A pair of cranks turns a glass lifter's cup frame through 90 degrees about a 25 mm shaft; each takes up to 2.75 kN from a cylinder at a 20 mm eye pin, on a lever that reaches 249 mm in mid-swing, and 400 are needed a year. With the shaft at 0/0 and the frame upright (y/z in mm), the pin is at -178/-174, and the frame's lug lies flat against the crank, with 8.5 mm holes at -21/-29, 6/-35 and 29/-21 and seats for 10 mm dowels at -33/-4 and 41/-41, reamed together with the crank's. A fixed 20 mm bar passes at 50/6 in this position, and once turned flat the crank must clear a cylinder cap that then fills the space beyond y = -63 between z = -80 and 70.

A straight plate from shaft to pin would run through the cap near y = -63, z = -62. So the crank goes down first and then out: a dog-leg whose upper edge stays at y = -57, 6 mm from the cap, and 5.4 mm where the elbow's inside radius passes the cap's corner. The hub is cut back to pass the fixed bar.

It is 10 mm S355 plate, laser-cut. The outer leg is about 54 mm high where it joins the elbow. There 2.75 kN x 62 mm = 171 N m gives 35 MPa, and the 85 mm wide elbow sees about the same.

The two dowels are 83 mm apart and carry the moment, at full force on the longest lever 2.75 kN x 249 mm / 83 mm = 8.3 kN each. Three M8 threads only clamp. The shaft's hole is 25.5 mm, so it passes free and does not fight the dowels for position. The eye is reamed to 20 mm.

The model, in CadQuery:

```python
"""Crank. The origin is on the shaft's axis; x and y here are y and z of the upright frame, and z runs through the plate."""

import math
import cadquery as cq

CRANK_Y, CRANK_Z = -178, -174  # eye pin from the pivot, frame upright
JOURNAL = 25
EYE_D = 20
PLATE = 10
DOWEL_D = 10
DOWEL_FIT = 0.03
CRANK_NOSE = 28
HUB_R = 36
CRANK_SCREWS = [(HUB_R * math.cos(math.radians(a)), HUB_R * math.sin(math.radians(a))) for a in (235, 280, 325)]
CRANK_DOWELS = [(-33, -4), (41, -41)]
SCREW_D = 8

HUB_TOP = [(HUB_R, -6, 4), (HUB_R, HUB_R, HUB_R - 1)]  # leaves room for the fixed 20 mm bar


def crank_blank():
    nose, low, high = CRANK_Y - CRANK_NOSE, CRANK_Z - CRANK_NOSE, CRANK_Z + CRANK_NOSE
    # (x, y, corner radius)
    points = [*HUB_TOP, (-57, HUB_R, 55), (-57, -84, 20), (-116, high, 15), (nose, high, CRANK_NOSE - 1),
              (nose, low, CRANK_NOSE - 1), (-44, low + 6, 8), (55, -88, 15), (55, -6, 6)]
    blank = cq.Workplane("XY").polyline([p[:2] for p in points]).close().extrude(PLATE)
    for x, y, r in points:
        blank = blank.edges(cq.selectors.NearestToPointSelector((x, y, PLATE / 2))).fillet(r)
    return blank


result = (
    crank_blank()
    .faces(">Z").workplane(origin=(0, 0, PLATE))
    .hole(JOURNAL + 0.5)
    .pushPoints([(CRANK_Y, CRANK_Z)]).hole(EYE_D)
    .pushPoints(CRANK_SCREWS).hole(SCREW_D)
    .pushPoints(CRANK_DOWELS).hole(DOWEL_D - DOWEL_FIT)
)
```
